When the cover of our ankle exerciser lifts off, a piece of its side wall has to stay behind with a cable socket on it. That piece is yours, 500 a year, the same for left and right.

Measure from the ankle axis, in the plane of the wall. The cover is 2 mm thick. Its slot runs from 27 mm behind the axis to 43 mm ahead, has 6 mm top corners level with the axis, and is open at the seam 114 mm below. Outside faces should be flush.

A 20 mm hub turns on the axis inside a rubber seal made for a 25 mm hole in a 2 mm wall; cover and panel each hold half of it. The socket has an M10 body, a 13 mm flange outside and a nut inside, and sits 9 mm behind the axis and 71 below. A frame ear behind the panel has M4 threads 17 mm behind and 33 ahead, both 103 below. Expect tugs on the cable and disinfectant.

A flat plate does this job, so no forming tool is needed. I cut it by laser from 2 mm 5052-H32, the cover's own thickness, which keeps the outside flush and fits the seal's groove. White powder coat protects it from disinfectant.

The plate is 69 x 113 mm, leaving 0.5 mm at the slot's sides and top. Its upper corners are rounded to 5.5 mm so the gap stays even round the slot's 6 mm corners. A 12.5 mm radius bites into the top edge for the lower half of the seal.

The socket gets a 10.2 mm hole. Two 4.5 mm holes near the lower edge take screws into the frame ear, so a tug on the cable goes to the frame and never to the cover. All holes go through a plain sheet, so turning the panel over makes it serve the other side.

The model, in build123d:

```python
"""Stem panel. Closes a slot flush up to the hub, and stays on the frame with the socket for the foot's lead. Its origin is the ankle axis."""

from math import cos, radians, sin, tan
from build123d import *

AXIS_X, AXIS_Z = 309, 114  # ankle axis: its place along the cover, and its height over the seam
WALL = 2
DRAFT = 3
STEM_W = 116
PANEL_FROM, PANEL_TO, PANEL_R, PANEL_GAP, HUB_HOLE = 282, 352, 6, 0.5, 25  # slots that let the cover lift off past the hubs
PANEL_SCREW_X = (292, 342)
EAR_SCREW_Z = 11
LEAD_OUT = (300, 43)
LEAD_HOLE = 10.2  # hole in the wall


def slope(angle):
    return tan(radians(angle))


def polar(radius, angle):
    return Vector(radius * cos(radians(angle)), radius * sin(radians(angle)))


def on_wall(x, y, facing, draft, z=0):
    """The outer face of a drafted wall at that height over a point of the seam; the plane's y points up the wall."""
    out = polar(1, facing)
    return Plane(Vector(x, y, z) - out * (z * slope(draft)), x_dir=polar(1, facing + 90), z_dir=out + Vector(0, 0, slope(draft)))


def on_stem(x, z):
    """The near and the far wall of the stem."""
    return [on_wall(x, side * STEM_W / 2, side * 90, DRAFT, z) for side in (-1, 1)]


PANEL_SCREWS = [wall for x in PANEL_SCREW_X for wall in on_stem(x, EAR_SCREW_Z)]
WIPERS, LEAD_EXITS = on_stem(AXIS_X, AXIS_Z), on_stem(*LEAD_OUT)

lead, *screws = (WIPERS[0].to_local_coords(wall.origin) for wall in (LEAD_EXITS[0], *PANEL_SCREWS[::2]))
with BuildPart() as panel:
    with BuildSketch() as plan:
        with Locations((PANEL_FROM + PANEL_GAP - AXIS_X, PANEL_GAP - AXIS_Z)):
            Rectangle(PANEL_TO - PANEL_FROM - 2 * PANEL_GAP, AXIS_Z - 2 * PANEL_GAP, align=Align.MIN)
        fillet(plan.vertices().group_by(Axis.Y)[-1], PANEL_R - PANEL_GAP)
        fillet(plan.vertices().group_by(Axis.Y)[0], 2)
        Circle(HUB_HOLE / 2, mode=Mode.SUBTRACT)
        with Locations((lead.X, lead.Y)):
            Circle(LEAD_HOLE / 2, mode=Mode.SUBTRACT)
        with Locations(*[(at.X, at.Y) for at in screws]):
            Circle(4.5 / 2, mode=Mode.SUBTRACT)
    extrude(amount=WALL)

result = panel.part
```
